This base carries a hot wafer chuck on a shuttle and in a press. Datum: centre of underside, z up, mm.

- Shuttle plate: 15 thick, Ø242 opening. Through it an anvil with a Ø226 face lifts the base and bears 202 kN.
- Guides: Ø18 × 20 bushes at (−118, −118) and (118, 118).
- Top at z 45: Ø206 chuck stack, held by three M5 from below on Ø116 from 0°, with Ø10 springs under their heads. Round it, a Ø270/208 seal ring with four M5 on Ø256 from 45°.
- Vacuum to a Ø6 stem at the centre and to (−92, −48).
- Lead stubs: Ø16 at (−78, 40), Ø8 at (−70, −24).
- Three Ø4 lift pins on Ø64 from −42°, on a Ø76 × 5 spider lifting 12. Spring Ø10 × 27 at (14, 0).
- 2 kW into 4 l/min of water.
- M10 × 1 fittings, −x side.
- M5 earth screw, −x side, at y 20, z 30.

The base has to spread force and carry off heat, so I make it solid, in 6061 with nickel plating against the water. A Ø240 spigot, 15 high, drops into the shuttle's opening with 1 all round. Above it a 280 square flange, 30 thick, rests on the plate.

Underneath, a Ø78 recess 18 deep houses the spider: 5 thick, 12 of lift and 1 to spare. The anvil bears on the rest: 202 kN / 35,300 mm² = 5.7 MPa before the small holes.

Water runs in a U of drilled ways, Ø6 at y ±75 and a Ø7 cross way at x 75. At 4 l/min, 2 kW warm it by about 7 K. Vacuum and leads have their own ways from the −x side, each ending in a well under its place on top.

O-ring seats surround the stem and lie under the seal ring. Spigot and faces are turned; wells and recesses are milled.

The model, in OpenSCAD:

```openscad
// Holder base. Water-cooled. Vacuum reaches the chuck's stem and the gap round the chuck, and the heater's and the thermocouples' leads their wells, from ports in its -x side.
// The lift pins' close fit is their seal.

$fn = 96;
eps = 0.01;

SHUTTLE_T = 15;
HOLDER = 280;
HOLDER_T = 30;
SPIGOT_D = 240;
GUIDE_PINS = [[-118, -118], [118, 118]];
PIN_BUSH_D = 18;
CHUCK_T = 17;
CHUCK_PCD = 116;
HEATER_T = 2;
INSULATOR_T = 3;
CHUCK_SCREW_Z = 8;
DISC_SPRINGS = [10, 5.2, 2.4];  // the screws lean 0.25 with the hot chuck's growth, at 200 MPa, on stacks of 270 N
RING_PCD = 256;
HOLDER_TOP = SHUTTLE_T + HOLDER_T;  // over the holder's underside
CHUCK_TOP = HOLDER_TOP + INSULATOR_T + HEATER_T + CHUCK_T;
LIFT_PIN_D = 4;
LIFT_PIN_PCD = 64;
PIN_LIFT = 12;
LIFT_PIN_TURN = 20;
PIN_SPRING = [10, 0.8, 27];  // outside, wire and fitted length
PIN_SPRING_AT = [14, 0];
PIN_SPRING_SEAT = 2;  // its seat in the spider
SPIDER_D = 76;
SPIDER_T = 5;
SPIDER_ROOM = [SPIDER_D + 2, SPIDER_T + PIN_LIFT + 1];
PORT = 10;
PORT_DEPTH = 11;
PORT_Z = 30;
COOLANT_BORE = 6;
COOLANT_Y = 75;
VACUUM_BORE = 4;
VACUUM_WELL = 4.5;
LEAD_BORE = 6;
STEM = [6, 3, 22];
STEM_GRIP = 8;
STEM_Z = CHUCK_TOP - CHUCK_T + STEM_GRIP - STEM[2];
STEM_SEAL = [7.5, 1.5, 8.4, 2];  // mean diameter and cord; the recess's diameter, and depth
BASE_SEAL = [223, 3, 4, 2.3];    // mean diameter and cord; the groove's width, and depth
GAP_PORT = [-92, -48];
HOLDER_EARTH = [20, PORT_Z];
HEATER_STUB = [-78, 40];
HEATER_STUB_D = 16;
SENSOR_STUB = [-70, -24];
SENSOR_STUB_D = 8;
LOAD_BEARING = -62;
CLEAR = [[3, 3.4], [4, 4.5], [5, 5.5], [6, 6.6], [8, 9], [10, 11], [12, 13.5], [36, 37]];
COUNTERBORE = [[3, 6.5], [4, 8], [5, 10], [6, 11], [8, 15], [10, 18], [12, 20]];
MIDDLE = [[0, 0]];

function polar(radius, angle) = [radius * cos(angle), radius * sin(angle)];

function bolt_circle(d, count = 4, start = 45) =
    [for (k = [0 : count - 1]) polar(d / 2, start + 360 * k / count)];

// Cylinders along an axis; places are (y, z), (x, z) or (x, y).
module holes(axis, span, d, places = MIDDLE) {
    at = min(span);
    length = max(span) - at;
    for (p = places)
        if (axis == "x")
            translate([at, p[0], p[1]]) rotate([0, 90, 0]) cylinder(d = d, h = length);
        else if (axis == "y")
            translate([p[0], at, p[1]]) rotate([-90, 0, 0]) cylinder(d = d, h = length);
        else
            translate([p[0], p[1], at]) cylinder(d = d, h = length);
}

// Holes for cap screws whose heads sink into the face at span[1].
module counterbored(axis, span, d, places, depth) {
    way = sign(span[1] - span[0]);
    holes(axis, [span[0] - way * eps, span[1] + way * eps], lookup(d, CLEAR), places);
    holes(axis, [span[1] - way * depth, span[1] + way * eps], lookup(d, COUNTERBORE), places);
}

// Deep holes from a face, each behind a tapped port.
module gallery(axis, face, end, d, places, port = PORT, depth = PORT_DEPTH) {
    way = sign(end - face);
    holes(axis, [face - way * eps, end], d, places);
    holes(axis, [face - way * eps, face + way * depth], port, places);
}

// In and out at the -x side of a square plate; the cross bore is plugged at its -y side.
module coolant_loop(half, y, x, z) {
    gallery("x", -half, x + COOLANT_BORE, COOLANT_BORE, [[-y, z], [y, z]]);
    gallery("y", -half, y + COOLANT_BORE, COOLANT_BORE + 1, [[x, z]]);
}

module rounded_square(size, r) {
    offset(r = r) square(size - 2 * r, center = true);
}

module ring_groove(mean_d, width, depth) {
    difference() {
        cylinder(d = mean_d + width, h = depth + eps, $fn = 360);
        translate([0, 0, -eps]) cylinder(d = mean_d - width, h = depth + 3 * eps, $fn = 360);
    }
}

lift_pins = bolt_circle(LIFT_PIN_PCD, 3, LOAD_BEARING + LIFT_PIN_TURN);
chuck_screws = bolt_circle(CHUCK_PCD, 3, 0);

top = HOLDER_TOP;
side = -HOLDER / 2;
wells = [
    [[0, 0], VACUUM_WELL, VACUUM_BORE],
    [GAP_PORT, VACUUM_WELL, VACUUM_BORE],
    [HEATER_STUB, HEATER_STUB_D + 4, LEAD_BORE],
    [SENSOR_STUB, SENSOR_STUB_D + 4, LEAD_BORE]
];

difference() {
    union() {
        cylinder(d = SPIGOT_D, h = SHUTTLE_T + 1, $fn = 360);
        translate([0, 0, SHUTTLE_T]) linear_extrude(HOLDER_T) rounded_square(HOLDER, 20);
    }
    holes("z", [SHUTTLE_T - eps, top + eps], PIN_BUSH_D, GUIDE_PINS);
    counterbored("z", [top, 0], 6, chuck_screws, CHUCK_SCREW_Z + DISC_SPRINGS[2]);  // a size up, for the screws to lean in
    counterbored("z", [top, SHUTTLE_T], 5, bolt_circle(RING_PCD), 6);
    translate([0, 0, top - BASE_SEAL[3]]) ring_groove(BASE_SEAL[0], BASE_SEAL[2], BASE_SEAL[3]);
    holes("z", [top - STEM_SEAL[3], top + eps], STEM_SEAL[2]);
    holes("z", [STEM_Z - 0.5, top + eps], STEM[0] + 0.1);  // its step keeps the stem in the chuck
    holes("x", [side - eps, side + 14], 5, [HOLDER_EARTH]);
    for (w = wells) {
        holes("z", [PORT_Z - 4, top + eps], w[1], [w[0]]);
        gallery("x", side, w[0][0], w[2], [[w[0][1], PORT_Z]]);
    }
    coolant_loop(HOLDER / 2, COOLANT_Y, COOLANT_Y, PORT_Z);
    holes("z", [-eps, SPIDER_ROOM[1]], SPIDER_ROOM[0], $fn = 180);
    holes("z", [-eps, 1 + SPIDER_T - PIN_SPRING_SEAT + PIN_SPRING[2]], PIN_SPRING[0] + 0.5, [PIN_SPRING_AT]);
    holes("z", [-eps, top + eps], LIFT_PIN_D, lift_pins);
}
```
